This part covers the belt drive on the outside of an exoskeleton's right hip. It is in plain view, gets knocked, and is wiped down daily.

- Datum: hip axis; X down, Y forward, Z outward from the housing's face.
- The housing's outline has a round top of R58 about the axis, and a round lower end of R45 that reaches X 138.
- M3 screws come through the housing from behind at (−44.5, ±27.8) and (133, 0).
- Inside, a 51 mm pulley on the axis reaches Z 37.5. At X 90.65 a pulley 42 mm across reaches Z 38, and its 18 mm hub Z 43.5.
- A bracket 48 mm wide and 26 mm high leaves to the rear, centred on X 0.
- Two cable plugs are pulled by hand, both with axes at Z 10. One, 15 mm across, leaves rearward at X 46. The other, 11 mm across, leaves at −100 degrees from (84, −37). Their sockets are fixed to the housing, and the sockets' round mouths, 17 and 13 mm across, pass through the cover's wall.
- 150 a year.

At 150 a year a mould for this one shape doesn't pay, so the cover is printed in PA12 powder, filled and painted.

Its rim follows the housing's outline. The sides round over to a crown 48 mm high, which clears the motor pulley's hub by about 2 mm and leaves no edge to catch on. The wall is 2.2 mm.

Three 7 mm bosses, each tied to the wall by a web, hold M3 inserts. The screws come from behind, so none shows.

The rim is open in three places. The bracket's opening is 49 × 26.5 mm, half a millimetre clear on each side and above. Round-topped openings 17.8 and 13.8 mm wide leave 0.4 mm round the mouths of the two sockets. The plugs' sleeves stand outside and can be gripped with the cover on.

CAD program (CadQuery, mm):

```python
"""Right hip cover."""

import math
import cadquery as cq

RIGHT = -1
POST_D = 7
FLANK_R = 400
DECK_R = 48
RIM_R = 52.5  # radius of the circle on which the two upper screws lie
COVER_ANGLE = 148
COVER_TIP_X = 133
SOCKET_R, SOCKET_Z, SOCKET_ANGLE, TRUNK_SPOT = 37.5, 10, 100, (46, 43)
TRUNK_PLUG = dict(nose=12, grip=15, out=38, back=8, front=6, mouth=12)  # size 2
LOOP_PLUG = dict(nose=8, grip=11, out=24, back=4, front=4, mouth=14)
BELT_PITCH = 3
BELT_TEETH = 105
MOTOR_TEETH = 40
INPUT_TEETH = 49
COVER_WALL = 2.2
COVER_ROWS = [(0, -58, 138, 58, 45), (4, -57.8, 137.8, 57.8, 44.8), (9, -57.4, 137.5, 57.4, 44.5), (15, -56.6, 137, 56.6, 44), (21, -55.3, 136, 55.3, 43),
              (27, -53, 134.5, 53, 41.5), (32, -49.5, 132.5, 50, 39.5), (37, -43, 129.5, 44.5, 36.5), (41, -34, 125, 38, 32), (44, -23, 119.5, 30, 26.5),
              (46, -10, 113.5, 22, 20), (47.3, 6, 107, 14.5, 13), (48, 24, 100, 7, 6)]
FORK_Z = 26
BRACKET_W = 48


def polar(radius, angle, x=0):
    return x + radius * math.cos(math.radians(angle)), radius * math.sin(math.radians(angle))


def both(spots):
    """Spots and their twins across the X axis."""
    return [(x, way * y) for x, y in spots for way in (1, -1)]


BELT_SPAN = (BELT_TEETH - (MOTOR_TEETH + INPUT_TEETH) / 2) * BELT_PITCH / 2
MOTOR_X = round(BELT_SPAN - ((INPUT_TEETH - MOTOR_TEETH) * BELT_PITCH / math.pi) ** 2 / (8 * BELT_SPAN), 2)
COVER_SPOTS = [*both([polar(RIM_R, COVER_ANGLE)]), (COVER_TIP_X, 0)]


def egg(z, x0, x1, r0, r1):
    """The outline of a drive: two round ends joined by crowned flanks."""
    top, tip = cq.Vector(x0 + r0, 0), cq.Vector(x1 - r1, 0)
    span = (tip - top).Length
    along = ((FLANK_R - r0) ** 2 - (FLANK_R - r1) ** 2 + span ** 2) / (2 * span)
    centre = top + cq.Vector(along, -math.sqrt((FLANK_R - r0) ** 2 - along ** 2))
    points = [centre + (p - centre).normalized() * FLANK_R for p in (top, (top + tip) * 0.5, tip)]
    flank = [(p.x, p.y) for p in points]
    other = [(p.x, -p.y) for p in points]
    return (
        cq.Workplane("XY", origin=(0, 0, z))
        .moveTo(*flank[0])
        .threePointArc((x0, 0), other[0])
        .threePointArc(other[1], other[2])
        .threePointArc((x1, 0), flank[2])
        .threePointArc(flank[1], flank[0])
        .close()
        .val()
    )


def insets(heights, halves, wall):
    """For each row of a dome, how far its inner skin lies below and inside the outer one."""
    last = len(heights) - 1
    slopes = [math.atan2(halves[max(i - 1, 0)] - halves[min(i + 1, last)], heights[min(i + 1, last)] - heights[max(i - 1, 0)]) for i in range(last + 1)]
    return [(wall * math.sin(a) if i else wall / 2, wall * math.cos(a)) for i, a in enumerate(slopes)]


def cover_body(wall=0):
    steps = insets([row[0] for row in COVER_ROWS], [row[3] for row in COVER_ROWS], wall)
    rows = [egg(z - down, x0 + off, x1 - off, r0 - off, r1 - off) for (z, x0, x1, r0, r1), (down, off) in zip(COVER_ROWS, steps)]
    return cq.Workplane(obj=cq.Solid.makeLoft(rows))


def socket_places(side):
    """The trunk's socket, at the rear, then that of the sensor loop: a spot and the angle of the plug."""
    angle = SOCKET_ANGLE * side
    return [((TRUNK_SPOT[0], side * TRUNK_SPOT[1]), 90 * side), (polar(SOCKET_R, angle, MOTOR_X), angle)]


def cover_room():
    post = (
        cq.Workplane("XY")
        .moveTo(0, POST_D / 2)
        .threePointArc((-POST_D / 2, 0), (0, -POST_D / 2))
        .lineTo(10, -POST_D / 2)
        .lineTo(10, POST_D / 2)
        .close()
        .extrude(COVER_ROWS[-1][0])
        .cut(cq.Workplane("XY").circle(4 / 2).extrude(7))
    )
    room = cover_body(COVER_WALL)
    for x, y in COVER_SPOTS:
        room = room.cut(post.rotate((0, 0, 0), (0, 0, 1), math.degrees(math.atan2(y, x))).translate((x, y, 0)))
    return room


def notch(spot, angle, width, height, corner, depth):
    """An opening in a rim, outward from its spot at an angle."""
    return (
        cq.Workplane("XY", origin=(0, 0, -1))
        .box(depth, width, height + 1, centered=(False, True, False))
        .edges("|X and >Z")
        .fillet(corner)
        .rotate((0, 0, 0), (0, 0, 1), angle)
        .translate((*spot, 0))
    )


side = RIGHT

cover = cover_body().cut(cover_room())
cover = cover.cut(notch(polar(DECK_R - 8, 90 * side), 90 * side, BRACKET_W + 1, FORK_Z + 0.5, 0.5, 30))
for (spot, angle), plug in zip(socket_places(side), (TRUNK_PLUG, LOOP_PLUG)):
    width = plug["grip"] + 2.8
    cover = cover.cut(notch(spot, angle, width, SOCKET_Z + width / 2, width / 2 - 0.2, plug["out"]))

result = cover
```
